A child squeezes a soft bulb in a toy's handset. This fitting takes the air from the bulb's neck and turns it into a hose. Zero is the middle of the bulb; distances run along its axis.

- Neck: soft PVC, 10 mm outside, 7.4 mm bore. It passes a 10.1 mm hole in the housing's wall, from 25.5 to 27.5, and ends at 29.2 in a 12 mm bead.
- Housing's outer wall: inner face at 36.5. The space between is 13.8 mm deep.
- The housing is two shells that part through the neck's axis and close round neck and fitting. Beside the outer wall each has a rib that ends 2.6 from the axis, as a seat for the fitting.
- Hose: soft PVC, 3 x 5 mm, leaving square to the axis at 33.2.
- Air: 30 mL/s both ways, 10 kPa, no leak and no valve.
- The bulb is squeezed and twisted all day; the neck must not work loose.
- 100,000 a year.

The neck itself can be the seal if something hard fills it. A 7.9 mm spigot stretches the 7.4 mm bore and leaves a gap of 1.1 mm to the housing's hole. The neck's wall is 1.3 mm, so it is squeezed by 15% all round, without clamp or glue. A slightly thicker rim near the spigot's end, 8.3 mm, resists a pull.

ABS keeps its size under that squeeze, and injection moulding forms both passages with straight pins.

An 11 mm flange stops on the neck's end at 29.2. Above it a 5 mm body runs on to 36.35, where the housing's outer wall keeps it from backing out. From its side a barb 6 mm long carries the hose, which is cemented.

The spigot is bored wide, to nearly 5 mm. The barb's bore narrows to 1.2 mm at its inner end. There 30 mL/s makes about 25 m/s and costs under 1 kPa of the 10.

CAD program (build123d, mm):

```python
"""Pump base. An elbow that turns the bulb's air into the hose; the neck is squeezed 15% between its spigot and the shells. Z along the bulb."""

import math
from build123d import *

BARB_NOSE, BARB_CREST, BARB_SHANK, BARB_BORE, BARB_LONG = 2.7, 3.7, 3.2, 1.4, 6
PIN_DRAFT = 0.5
WALL = 2
C_INNER = 25.5
ARM_SIDE = 38.5
BULB_WALL = 1.3
BULB_NECK_D = 10
BULB_BEAD = 1.6
BULB_BORE = BULB_NECK_D - 2 * BULB_WALL
BULB_END = C_INNER + WALL + BULB_BEAD + 0.1
PUMP_FLANGE_D, PUMP_HOSE_Y, PUMP_BODY_D, PUMP_SPIGOT = 11, 33.2, 5, 5
DOWN = (Align.CENTER, Align.CENTER, Align.MAX)


def turned(*points):
    """Revolves the outline (radius, height) about Z."""
    with BuildPart() as body:
        with BuildSketch(Plane.XZ):
            Polygon(*points, align=None)
        revolve(axis=Axis.Z)
    return body.part


def barb():
    """A hose tail along Z: its nose enters the bore freely, and its crest ends in a square shoulder. The hose is cemented on its shank."""
    nose, crest, shank = BARB_NOSE / 2, BARB_CREST / 2, BARB_SHANK / 2
    return turned((0, 0), (shank, 0), (shank, BARB_LONG / 2), (crest, BARB_LONG / 2), (crest, BARB_LONG / 2 + 0.3), (shank, BARB_LONG - 0.6), (nose, BARB_LONG), (0, BARB_LONG))


def bore(mouth, diameter, depth):
    """It narrows from its mouth, against the plane's Z, so that its pin draws."""
    return Solid.make_cone(diameter / 2 - depth * math.tan(math.radians(PIN_DRAFT)), diameter / 2, depth, mouth.offset(-depth))


PUMP_PORT = Plane((-PUMP_BODY_D / 2 - 1.5, PUMP_HOSE_Y, 0), x_dir=(0, 0, 1), z_dir=(-1, 0, 0))
PUMP_R, PUMP_TOP = BULB_BORE / 2 + 0.25, ARM_SIDE - WALL - 0.15
PUMP_TAIL = Plane((PUMP_PORT.origin.X, 0, PUMP_HOSE_Y), x_dir=(0, 0, 1), z_dir=(-1, 0, 0))
PUMP_TAIL_BORE = (PUMP_TAIL.offset(BARB_LONG), BARB_BORE, BARB_LONG - PUMP_PORT.origin.X)


def pump_bore():
    return turned((0, BULB_END - PUMP_SPIGOT), (PUMP_R - 1.5, BULB_END - PUMP_SPIGOT), (PUMP_R - 1.6, BULB_END - 0.4), (1.2, BULB_END), (1.1, PUMP_TOP - 1.4), (0, PUMP_TOP - 1.4))


r, top, body = PUMP_R, PUMP_TOP, PUMP_BODY_D / 2
with BuildPart() as base:
    add(turned((0, BULB_END - PUMP_SPIGOT), (r - 0.5, BULB_END - PUMP_SPIGOT), (r + 0.2, BULB_END - PUMP_SPIGOT + 1), (r, BULB_END - PUMP_SPIGOT + 1.2), (r, BULB_END), (PUMP_FLANGE_D / 2, BULB_END), (PUMP_FLANGE_D / 2, BULB_END + 1.1), (body, BULB_END + 1.1), (body, top), (0, top)))
    with Locations(PUMP_TAIL):
        Cylinder(body - 0.3, -PUMP_PORT.origin.X, align=DOWN)
        add(barb())
    add(pump_bore(), mode=Mode.SUBTRACT)
    add(bore(*PUMP_TAIL_BORE), mode=Mode.SUBTRACT)

result = base.part
```
